- Holds an aileron servo inside a drone's wing, so that it can be changed from below.
- Datum: z = 0 at mid-thickness of the servo's lugs, x = 0 on their centreline, y aft.
- Servo: body x ±15, y -23 to 7, z ±5. Two lugs 8 wide and 3 thick, with holes at y -26.5 and 10.5.
- M2 screws come up through a cover and the lugs. Threaded inserts for them need 3 mm holes.
- The lower skin's inner face is at z -5.5. Its window runs from x -21.5 to 16.5 and y -32.5 to 16.5.
- The servo's arm is 16 long and stalls at 0.7 N m: 44 N along y, at x -22.5.
- 600 a year, one for each wing.

The servo enters from below, so its lugs need something to bear up against that leaves the window free. The mount is a low rim round the window with a small bridge over each lug. In sintered nylon it is one piece. A plain two-part mould would release it, as it has no undercuts, but 600 a year hardly pay for one.

The rim is 48 x 55 mm and 3 mm high, bonded to the skin, with a 44 x 49.6 mm opening. Each bridge is 8 mm wide and 4 mm thick, and its underside lies on the lug at z 1.5. The bridges stop 0.5 mm short of the servo's body. A 3 mm hole in each takes the insert.

At stall the lugs, 37 mm apart, push and pull with 700 / 37 = 19 N, and each takes 22 N sideways. The weakest place is the bridge's 8 x 2.7 mm leg: (19 x 7.7 + 22 x 6) / 9.7 = 29 MPa, against roughly 45 for PA12. The arm's offset adds 44 x 22.5 / 37 = 27 N along x at each lug, so the margin is thin and a stall is to be tested.

The part in CadQuery (millimetres):

```python
"""Servo mount. A rim round the servo's bay with a bridge over each lug; x = 0 lies on the lugs."""

import cadquery as cq

SERVO_LUGS, M2_INSERT = [(15, -26.5), (15, 10.5)], 3  # hole for an M2 insert
SERVO_BAY = (-6.5, 31.5, -32.5, 16.5)  # x here and in SERVO_LUGS counts from the servo's output face, 15 from the lugs' centreline; only y is used

LUG_HEIGHT, LUG_T = 4, 3

floor, (y0, y1) = -LUG_HEIGHT - LUG_T / 2, SERVO_BAY[2:]
base = cq.Workplane("XY", origin=(0, (y0 + y1) / 2, floor))
middle = cq.Workplane("XY", origin=(0, (SERVO_LUGS[0][1] + SERVO_LUGS[1][1]) / 2, 0))

mount = (
    base.rect(48, y1 - y0 + 6).extrude(3)
    .union(base.rect(8, y1 - y0 + 6).extrude(LUG_T / 2 + 4 - floor))
    .cut(base.rect(44, y1 - y0 + 0.6).extrude(LUG_T / 2 - floor))
    .cut(middle.rect(10, SERVO_LUGS[1][1] - SERVO_LUGS[0][1] - 6).extrude(9))
    .cut(cq.Workplane("XY").pushPoints([(0, y) for _, y in SERVO_LUGS]).circle(M2_INSERT / 2).extrude(9))
)

result = mount
```
